A plate across the front of a wood stove hides the air box and limits the travel of the air lever, which passes through it.

Datum: floor z = 0, centreline x = 0, door face y = 0.

- It is held on two cast pads, faces at y = -3, with M6 threads at x = ±281, z = 402.5.
- Lever: pivots about a vertical axis at x = 112, y = 66. It is 22 mm wide and 4.76 mm thick, with its centre at z = 400.3.
- It must stop 14 degrees to the right and 24 degrees to the left of straight ahead.
- When pressed down, the lever should come to rest on this part.
- Above is an ash shelf at z = 437; below is a drawer with its top at z = 363.
- The lever's grip, 16 mm high, is fitted afterwards.
- Visible, black, 1,000 a year.

A flat plate is enough, laser-cut from 6.35 mm S235 and painted. It measures 610 × 49 mm, which covers both pads and stays clear of the shelf and the drawer. Two 6.6 mm holes take the M6 screws.

The slot's ends are the lever's stops, so its length comes from the lever's edges at the plate's front face, 75.35 mm from the pivot. At 14 degrees right the edge is at x = 142.1; at 24 degrees left it is at 66.4. The slot's ends are round, and the lever's corners touch them 0.5 mm before the tip of the curve. That makes the slot 76.7 mm long, centred at x = 104.3.

It is 12 mm high, which leaves 3.6 mm above and below the lever. The lever slides freely, but doesn't yet land on the slot's edge if someone leans on the grip. It first meets the air box's lid, 29.5 mm from the pivot, where the notch it passes through leaves only 1 mm below it. At the plate it has then sunk by 1 × 75.35 / 29.5 = 2.6 mm at most. The lid's notch must be cut 3 mm deeper: the lever sinks less there than at the plate, so 4 mm below it is enough.

The model, in CadQuery:

```python
"""Air guide. The origin is the middle of its back face, which is at x = 0, y = -3, z = 402.5 on the stove."""

from math import cos, radians, tan
import cadquery as cq

PLATE = 4.76
QUARTER = 6.35
CLEAR = {3: 3.4, 4: 4.5, 5: 5.5, 6: 6.6}
HEARTH = 426
WALL = QUARTER
UNDER = HEARTH - WALL
DAMPER_X, DAMPER_Y, DAMPER_DROP, ARM_W = 112, 66, 17, 22
AIR_OPEN, AIR_SHUT = -24, 14  # the lever's angle from straight ahead
ARM_Z = UNDER - DAMPER_DROP - PLATE / 2
GUIDE_W, GUIDE_H, GUIDE_Z, GUIDE_SCREW_X, GUIDE_PAD, SLOT_H = 610, 49, 402.5, 281, 3, 12

arm, inset = DAMPER_Y + GUIDE_PAD + QUARTER, SLOT_H / 2 - ((SLOT_H / 2) ** 2 - (PLATE / 2) ** 2) ** 0.5
left, right = (DAMPER_X + arm * tan(a) + s * (ARM_W / 2 / cos(a) + inset) for a, s in ((radians(AIR_OPEN), -1), (radians(AIR_SHUT), 1)))

guide = cq.Workplane("XZ").rect(GUIDE_W, GUIDE_H).extrude(QUARTER).edges("|Y").fillet(2)
openings = (
    cq.Workplane("XZ")
    .pushPoints([((left + right) / 2, ARM_Z - GUIDE_Z)])
    .slot2D(right - left, SLOT_H)  # its ends stop the damper
    .pushPoints([(-GUIDE_SCREW_X, 0), (GUIDE_SCREW_X, 0)])
    .circle(CLEAR[6] / 2)
    .extrude(QUARTER)
)

result = guide.cut(openings)
```
